Needed, 6,000 a year: the piece that holds a glass code disc (39 mm across, 13 mm bore, 1 mm thick) on a 7.97 mm encoder spindle, from room temperature to 90 °C, with the disc's track centred within 0.003 mm. From the rear face of the spindle's bearing, whose inner ring is 10.5 mm across and must be pressed with 10 N while its adhesive sets, the disc's seat is at 4.5 mm and the spindle ends at 6 mm. A fixed lip with a 14 mm bore rises 2 mm round the spindle, a light beam crosses the disc outside a 30 mm diameter, and a circuit board lies at 6.9 mm.

The glass decides the material. Over 70 K, an aluminium hub would outgrow the disc's 13 mm bore by about 0.013 mm and strain the glass at the bond. Ferritic 430 stainless outgrows it by little more than 0.001 mm. The hub is turned from bar, with nose end, bore and disc seat cut in one chucking, before it is parted off at the spigot. The nose's end, pressed on the inner ring, is what makes the disc run flat: the bore, 0.03 mm loose over 6 mm, would by itself let the disc tilt by about 0.2 mm across its 39 mm.

No machined fit would centre the track within 0.003 mm. The spigot is therefore 12.8 mm, 0.2 mm smaller than the disc's bore, and the disc can be moved about on its wet adhesive before it is cured.

The flange is 24 mm across and 2 mm thick: a broad seat for the bond, yet clear of the beam. Below it a 10.4 mm nose reaches through the fixed lip and presses on the inner ring only. The flange passes 0.5 mm above the lip. The 8 mm bore leaves 0.03 mm for adhesive on the spindle.

The model, in CadQuery:

```python
"""Disc hub. Of ferritic stainless steel, which grows with heat nearly as little as the glass disc that is bonded to it."""

import cadquery as cq

SPINDLE_BEARING = (8, 16, 5)
SPINDLE_BEARING_AT = 193
SPACER_L = 3
DISC_BORE = 13
DISC_AT = 210.5
DISC_PLAY = 0.2  # on its hub, to centre it in
HUB_D, HUB_T, HUB_NOSE, SPINDLE_END_AT = 24, 2, 10.4, 212
SPACER_AT = SPINDLE_BEARING_AT + SPINDLE_BEARING[2]
HUB_AT = SPACER_AT + SPACER_L + SPINDLE_BEARING[2]

HUB_L, HUB_FACE, HUB_BORE = SPINDLE_END_AT - HUB_AT, DISC_AT - HUB_AT, SPINDLE_BEARING[0]
HUB_SPIGOT_R = (DISC_BORE - DISC_PLAY) / 2
HUB_PROFILE = [(HUB_SPIGOT_R - 0.3, HUB_L), (HUB_SPIGOT_R, HUB_L - 0.3), (HUB_SPIGOT_R, HUB_FACE), (HUB_D / 2, HUB_FACE), (HUB_D / 2, HUB_FACE - HUB_T),
               (HUB_NOSE / 2, HUB_FACE - HUB_T), (HUB_NOSE / 2, 0)]

hub = (
    cq.Workplane("XZ")
    .polyline([(HUB_BORE / 2, HUB_L), *HUB_PROFILE, (HUB_BORE / 2, 0)])
    .close()
    .revolve(360, (0, 0), (0, 1))
)

result = hub
```
